When a drone settles on a power line, the wire slides up a sloping leg and must pass smoothly into a grooved wheel. A guide round the leg does this. It is split lengthwise into two mirrored halves; design one.

Datum: the leg's knee, with x away from the wire, y up and z = 0 on the split.

- Leg: 12.7 mm tube, upright above the knee and 30° outward below it, bent at 55 mm radius. A bracket holds it from y = 39.9 up.
- Wheel: axle at x = −67.4, y = 73.9; 90° groove, rim 127 mm across and 100 mm wide.
- A 70 mm splice, centred at x = −67.4, y = 8.4, must pass.
- Wires from 10 mm up, of bare metal strands, slide along it and may meet no ledge.
- Load: 200 N across the sliding face.
- Outdoors. 80 of this half a year.

Strands must slide without being scored, so I choose acetal, milled from plate in two set-ups. It must be a black, UV-stabilised grade, as plain acetal chalks and cracks in sunlight.

The sliding face starts flush with the leg, 126 mm down from the knee. The tip's 2.5 mm round lifts it 0.45 mm in the first millimetre, at 38° at most, and from there it leaves the leg at only 13°. It then leads inward at 39° or more from the horizontal and turns upright at x = −31.5. That clears a 70 mm splice by 0.8 mm.

Above, the face ends in a nose that stands inside the groove's mouth, about 2.5 mm from the flank. A notch behind it lets the rim turn, so the wire can't catch under the rim.

The half reaches 12.5 mm out from the split. It stops 0.2 mm short of the split itself, so three screws can clamp the pair on the leg. Their heads are sunk and the outer edges rounded 2 mm. Low down, the lip behind the leg is cut back 4.5 mm to leave no feather edge. An opening in the middle saves weight.

The model, in FreeCAD:

```python
"""Left guide."""

from math import cos, radians, sin, tan
import FreeCAD as App
import Part
from FreeCAD import Vector

INCH = 25.4
LEG_D = INCH / 2
LEG_R = 55
LEG_SLOPE = 30
GUIDE_T, GUIDE_GAP, GUIDE_EDGE, GUIDE_TIP, GUIDE_SEAT = 12.5, 0.2, 2, 127, 10.5
GUIDE_LIP_END, GUIDE_RELIEF = 94, 4.5  # the lip behind the leg ends square, from the knee, and is cut back this deep, so that it leaves no feather edge
SLEEVE_NUT_D = 4


def polar(r, angle):
    return r * cos(radians(angle)), r * sin(radians(angle))


def rounded(before, corner, after):
    """The start, middle and end of the arc at a corner (x, y, radius), or just the point of a corner (x, y)."""
    p = Vector(corner[0], corner[1], 0)
    if len(corner) == 2:
        return [p]
    a = (Vector(before[0], before[1], 0) - p).normalize()
    b = (Vector(after[0], after[1], 0) - p).normalize()
    r, half = corner[2], a.getAngle(b) / 2
    return [p + a * (r / tan(half)), p + (a + b).normalize() * (r / sin(half) - r), p + b * (r / tan(half))]


def outline(corners):
    """A face through corners (x, y) or (x, y, radius)."""
    runs = [rounded(*c) for c in zip([corners[-1], *corners], corners, [*corners[1:], corners[0]])]
    edges = []
    for run, following in zip(runs, [*runs[1:], runs[0]]):
        if len(run) == 3:
            edges.append(Part.Arc(*run).toShape())
        if (run[-1] - following[0]).Length > 1e-6:
            edges.append(Part.makeLine(run[-1], following[0]))
    return Part.Face(Part.Wire(edges))


def prism(corners, start, end):
    """Extrudes an outline from start to end."""
    face = outline(corners).translated(Vector(0, 0, start))
    return face.extrude(Vector(0, 0, end - start))


def disc(d, start, end, centre):
    return Part.makeCylinder(d / 2, end - start, Vector(centre[0], centre[1], start))


def bent(start, knee, end, radius, d):
    """Sweeps a wire along two straights and the bend between them."""
    bend = rounded(start, (*knee, radius), end)
    first, last = Vector(*start, 0), Vector(*end, 0)
    path = Part.Wire([Part.makeLine(first, bend[0]), Part.Arc(*bend).toShape(), Part.makeLine(bend[-1], last)])
    section = Part.Wire([Part.makeCircle(d / 2, first, bend[0] - first)])
    return path.makePipeShell([section], True, False)


def slope(s, out=0):
    """A point s down the leg's sloping run from the knee and so far outside its centreline, as (x, y) from the knee."""
    (sx, sz), (ox, oz) = polar(s, LEG_SLOPE - 90), polar(out, LEG_SLOPE)
    return sx + ox, sz + oz


GUIDE_BOLTS = [(-10, 24), slope(45, 10), slope(78, -10.5)]
GUIDE_CHANNEL = [(0, 45), (0, 0), slope(GUIDE_TIP + 11)]


def make_left_guide():
    """Half of a guide that leads the conductor from the leg into the wheel; its flank runs out flush with the leg. The origin is the leg's knee."""
    p = prism([(-14.5, 34, 2.5), (14.5, 34, 2.5), (14.5, 4, 30), (*slope(62, 14.5), 2.5), (*slope(62, 2), 2.7), (*slope(80, 2), 2.7), (*slope(80, 11), 2.5),
               (*slope(GUIDE_TIP, 1), 2.5), (*slope(GUIDE_TIP, -LEG_D / 2), 2.5), (*slope(90, -15), 40), (-31.5, -34, 12), (-31.5, 19, 2.5), (-14.5, 0, 2.7)], GUIDE_GAP, GUIDE_T)
    p = p.makeFillet(GUIDE_EDGE, [e for e in p.Edges if abs(e.CenterOfMass.z - GUIDE_T) < 1e-6])
    p = p.cut(prism([(-25, 0, 2.7), (-8, -17, 8), (13, -53, 2.7), (-25, -30, 5)], 0, GUIDE_T))
    p = p.cut(bent(*GUIDE_CHANNEL, LEG_R, LEG_D))
    p = p.cut(prism([slope(GUIDE_LIP_END), slope(GUIDE_TIP), slope(GUIDE_TIP, LEG_D), slope(GUIDE_LIP_END, LEG_D)], 0, GUIDE_RELIEF))
    for bolt in GUIDE_BOLTS:
        p = p.cut(disc(SLEEVE_NUT_D + 0.1, -20, 20, bolt))
        p = p.cut(disc(6, GUIDE_SEAT, GUIDE_T, bolt))
    return p.removeSplitter()


result = make_left_guide()
Part.show(result)
```
